- Live or neutral pin of an IEC 60309-2 supply plug: 230 V, 32 A continuous, used outdoors.
- Datum: the plug's mouth; z runs along the pin toward the lead.
- Outlet: takes a 6 mm round pin that starts at z 0.5.
- Plug body: a hole from z 45 to 54, widening from 6.1 to 6.3 mm and ending in a flat seat 11.6 mm across.
- Pin carrier, clamped on from behind: a hexagonal pocket 14.3 mm across flats, z 54 to 56, then a 12.8 mm hole through to z 58.5. Its partition walls end at z 74.
- Wire: one 6 mm² stranded core with a ferrule crimped on its end, entering from behind. It is clamped by M4×6 set screws, driven from the plug's outside before the grip goes on.
- Plugging in pushes the plug's three pins toward the lead: allow 100 N in all. The lead's own pull is held elsewhere.
- 40,000 a year.

At 40,000 a year the pin is worth heading from wire. Turned from 14 mm hexagon bar, its shank would lose 1 - 28.3 / 169.7 = 83% of the metal. C260 brass is ductile enough to be upset, and nickel protects it outdoors. The wire has to be thicker than the shank. Collar and terminal, before the bore is made, hold 339 + 1932 = 2271 mm³: that is 80 mm of 6 mm wire, or 13 diameters, which would buckle. Of 10 mm wire it is 29 mm, or 2.9 diameters, which can be upset in two blows; the shank is extruded down to 6 mm.

- **Shank:** 6 mm across, as the outlet asks. That is 28.3 mm², so 32 A is 1.1 A/mm². The tip is rounded to find the outlet's contact.
- **Collar:** a 14 mm hexagon, 2 mm thick, clamped between body and carrier. It stops the pin both ways, and its flats keep the set screws facing outward. A third of the push, 33 N, presses it on the carrier with 33 / (169.7 - 128.7) = 0.8 MPa.
- **Terminal:** 12.4 mm across, with a 4.4 mm bore, 12 mm deep, for the core. The 4 mm wall gives each M4 screw 4 / 0.7 = 5 full turns of thread. Two screws, 5.5 mm apart, clamp the core in its ferrule, so the joint doesn't hang on one.

The model, in FreeCAD:

```python
"""Plug pin."""

from math import cos, radians, sin

import FreeCAD as App
import Part
from FreeCAD import Vector

BREAK = 0.3
PIN_D = 6
PIN_TIP, PIN_COLLAR, PIN_FLATS, PIN_END = 0.5, (54, 56), 14, 72
TERMINAL_D, TERMINAL_BORE, TERMINAL_DEPTH, TERMINAL_SCREWS = 12.4, 4.4, 12, (62.5, 68)


def turned(*points):
    """A profile of (radius, z) revolved about z."""
    corners = [Vector(r, 0, z) for r, z in points]
    profile = Part.Face(Part.makePolygon(corners + corners[:1]))
    return profile.revolve(Vector(0, 0, 0), Vector(0, 0, 1), 360)


def hexagon(flats, z0, z1):
    r = flats / 2 / cos(radians(30))
    corners = [Vector(r * cos(radians(a)), r * sin(radians(a)), z0) for a in range(30, 390, 60)]
    return Part.Face(Part.makePolygon(corners + corners[:1])).extrude(Vector(0, 0, z1 - z0))


def pin_profile(d):
    end, hollow, floor = TERMINAL_D / 2, TERMINAL_BORE / 2, PIN_END - TERMINAL_DEPTH
    return [(0, PIN_TIP), (d / 2, PIN_TIP), (d / 2, PIN_COLLAR[1]),
            (end, PIN_COLLAR[1]), (end, PIN_END - BREAK), (end - BREAK, PIN_END), (hollow, PIN_END), (hollow, floor), (0, floor - 1)]


pin = turned(*pin_profile(PIN_D))
pin = pin.fuse(hexagon(PIN_FLATS, *PIN_COLLAR)).removeSplitter()  # keys the pin in the carrier

tip_edges = [e for e in pin.Edges
             if isinstance(e.Curve, Part.Circle) and abs(e.CenterOfMass.z - PIN_TIP) < 0.01]
pin = pin.makeFillet(PIN_D / 4, tip_edges)

for z in TERMINAL_SCREWS:
    pin = pin.cut(Part.makeCylinder(4 / 2, TERMINAL_D / 2 + 1, Vector(0, 0, z), Vector(1, 0, 0)))  # M4

result = pin
Part.show(result)
```
